- Joins a pipe crawler's lifting links to its camera head, and leads the cable between them. 150 a year, IP68.
- Datum: head axis at the carrier's front face; "behind" is toward the links.
- Upper links: pivot 19 behind, 57 up, on pins of 8; their bushes' inner faces are 27.5 either side.
- Lamp pod, on the front face: M5 threads at ±16, 48 up; M4 screws come through it at ±12.5, 61.5 up; wire hole between these.
- Head socket, on the front face: spigot 24 × 8, four screws on a 32 circle.
- Cable gland M16 × 1.5, from behind. Its plug pair, 5 × 10 × 16, and the lamps', 3.2 × 4.4 × 11, must be stored and reached; the lamps' plug passes the pod's wire hole.
- Folded, it lies in a trough 73 wide, whose floor is 33.8 below the axis.
- Worst load: the pod is pulled forward with 9 kN at 51 up, the pins back with 7.9 kN as the head is pushed from the front, or with 9 as it is pressed down.

Two thicknesses suit the two jobs. The round lower part is 21 thick. The tower is 29, because a pin of 8 centred 19 behind the face would break out of 21.

The carrier is milled from 6061-T6 plate in five set-ups. The tower is 54.8 wide, which leaves 0.1 to each bush. The pin seats are 14 deep and stop 5.4 short of the gland's thread. The round part's radius of 33 clears the trough by 0.8.

The pod's pull acts between the two screw rows. The M5 bolts, passed through from behind, take about 3.5 kN each and the M4 screws 1.

One vertical duct, 14 in diameter, is drilled from the top down to the socket's opening. It meets the gland's hole on the way, stores both plug pairs and is closed by a lid on an O-ring. Another O-ring groove surrounds the pod's wire hole and both M4 threads. An M5 thread on each flank is spare.

CAD program (CadQuery, mm):

```python
"""Carrier."""

import math
import cadquery as cq

PITCH = {1.6: 0.35, 2: 0.4, 2.5: 0.45, 3: 0.5, 4: 0.7, 5: 0.8, 6: 1, 10: 1.5}
CLEAR = {1.6: 1.8, 2: 2.3, 2.5: 2.8, 3: 3.4, 4: 4.5, 5: 5.5}
SEAL_W, SEAL_DEEP = 2, 1.15  # groove for a 1.5 mm O-ring cord
FINE_SEAL_W, FINE_SEAL_DEEP = 1.3, 0.78  # groove for a 1 mm cord
PIVOT_D = 8
PIVOT_PIN_Y = 13.4
UPPER_PIVOT = (19, 57)
CARRIER_T, CARRIER_R, CARRIER_WAIST, TOWER_HALF, TOWER_T, TOWER_TOP = 21, 33, 35, 27.4, 29, 69
DUCT_X, DUCT_D, CARRIER_GLAND_Z, TOWER_BEVEL = 11, 14, 52, 4.5
PLUG_WAY, WIRE_ROOM, POD_WIRE_HOLE = 13, 22, 6  # the arm cable's plug, 11.2 across its corners, and the lamps' pass their holes ready crimped
LID_SCREWS = [(11, 0), (1, 11), (1, -11)]
POD_WIRE_Z = 61.5
POD_BOLTS = [(s * 12.5, POD_WIRE_Z) for s in (-1, 1)]
POD_TIES, POD_TIE_SEAT = [(s * 16, 48) for s in (-1, 1)], 24  # the pod's pull lies between both rows, so nothing prises: 3.5 kN on each M5, 1 on each M4
SOCKET_SCREW_R = 16
SOCKET_PILOT = 8


def polar(r, degrees):
    return r * math.cos(math.radians(degrees)), r * math.sin(math.radians(degrees))


def ring_of(r, count, phase=0):
    return [polar(r, phase + 360 * k / count) for k in range(count)]


def holes(body, plane, points, *steps, sink=0):
    """Holes into the body from those points of a plane: steps of (diameter, depth), and a 90 degree countersink of diameter sink."""
    for k, (d, depth) in enumerate(steps):
        centres = body.copyWorkplane(cq.Workplane(plane)).pushPoints(points)
        if sink and k == 0:
            body = centres.cskHole(d, sink, 90, depth)
        else:
            body = centres.hole(d, depth)
    return body


def tapped(body, plane, points, size, depth, run_out=2.5):
    return holes(body, plane, points, (size, depth), (round(size - PITCH[size], 2), depth + run_out * PITCH[size]))


def socket_screws():
    return ring_of(SOCKET_SCREW_R, 4, 45)


def pod_seal(by):
    """What the O-ring between carrier and pod goes round: the wire hole and both bolts; grown by that much."""
    return (
        cq.Workplane("YZ", origin=(0, 0, POD_WIRE_Z))
        .sketch()
        .rect(32 + 2 * by, 8 + 2 * by)
        .vertices()
        .fillet(3.5 + by)
        .finalize()
        .extrude(SEAL_DEEP)
    )


# Planes that face out of the carrier, with z upwards on the back and the front
BACK = cq.Plane((0, 0, 0), (0, -1, 0), (-1, 0, 0))
FRONT = cq.Plane((TOWER_T, 0, 0), (0, 1, 0), (1, 0, 0))
TOP = cq.Plane((DUCT_X, 0, TOWER_TOP), (1, 0, 0), (0, 0, 1))

r = CARRIER_R
carrier = (
    cq.Workplane("YZ")
    .moveTo(-r, CARRIER_WAIST)
    .lineTo(-r, 0)
    .threePointArc((0, -r), (r, 0))
    .lineTo(r, CARRIER_WAIST)
    .close()
    .extrude(CARRIER_T)
    .faces("<X")
    .edges("not >Z")
    .chamfer(3)
)
tower = (
    cq.Workplane("XZ")
    .moveTo(0, CARRIER_WAIST - 1)
    .lineTo(CARRIER_T, CARRIER_WAIST - 1)
    .lineTo(CARRIER_T, 40 - 3.5)
    .tangentArcPoint((3.5, 3.5))
    .lineTo(TOWER_T - 2, 40)
    .tangentArcPoint((2, 2))
    .lineTo(TOWER_T, TOWER_TOP - 4)
    .tangentArcPoint((-4, 4))
    .lineTo(0, TOWER_TOP)
    .close()
    .extrude(TOWER_HALF, both=True)
)
carrier = carrier.union(tower)

carrier = holes(carrier, FRONT, [(0, CARRIER_GLAND_Z)], (16 + 2 * FINE_SEAL_W, FINE_SEAL_DEEP), (16, 9.5), (14.5, 12.5), (PLUG_WAY, TOWER_T - DUCT_X))  # M16 x 1.5 gland
for s in (-1, 1):
    bevel = (
        cq.Workplane("YZ")
        .polyline([(s * TOWER_HALF, TOWER_TOP - TOWER_BEVEL), (s * TOWER_HALF, TOWER_TOP), (s * (TOWER_HALF - TOWER_BEVEL), TOWER_TOP)])
        .close()
        .extrude(TOWER_T)
    )
    carrier = carrier.cut(bevel)
    pivot = cq.Plane((UPPER_PIVOT[0], s * TOWER_HALF, UPPER_PIVOT[1]), (1, 0, 0), (0, s, 0))
    carrier = holes(carrier, pivot, [(0, 0)], (PIVOT_D, TOWER_HALF - PIVOT_PIN_Y), sink=PIVOT_D + 0.6)
    carrier = tapped(carrier, cq.Plane((11, s * r, 9), (1, 0, 0), (0, s, 0)), [(0, 0)], 5, 7)

# Wire duct from the lid down to the socket, and the threads of socket, pod and lid
carrier = holes(carrier, TOP, [(0, 0)], (DUCT_D, TOWER_TOP), (DUCT_D + 2 * SEAL_W, SEAL_DEEP))
carrier = holes(carrier, BACK, [(0, 0)], (24, SOCKET_PILOT + 0.4), (WIRE_ROOM, CARRIER_T - 2.5), sink=25.2)
carrier = holes(carrier, BACK, [(0, POD_WIRE_Z)], (POD_WIRE_HOLE, DUCT_X))
carrier = carrier.cut(pod_seal(0.2 + SEAL_W).cut(pod_seal(0.2)))
carrier = tapped(carrier, BACK, socket_screws(), 3, 8)
carrier = tapped(carrier, BACK, POD_BOLTS, 4, 8.5)
carrier = holes(carrier, FRONT, POD_TIES, (CLEAR[5], TOWER_T), (9, TOWER_T - POD_TIE_SEAT))
carrier = tapped(carrier, TOP, LID_SCREWS, 2, 4.6, 2)

result = carrier
```
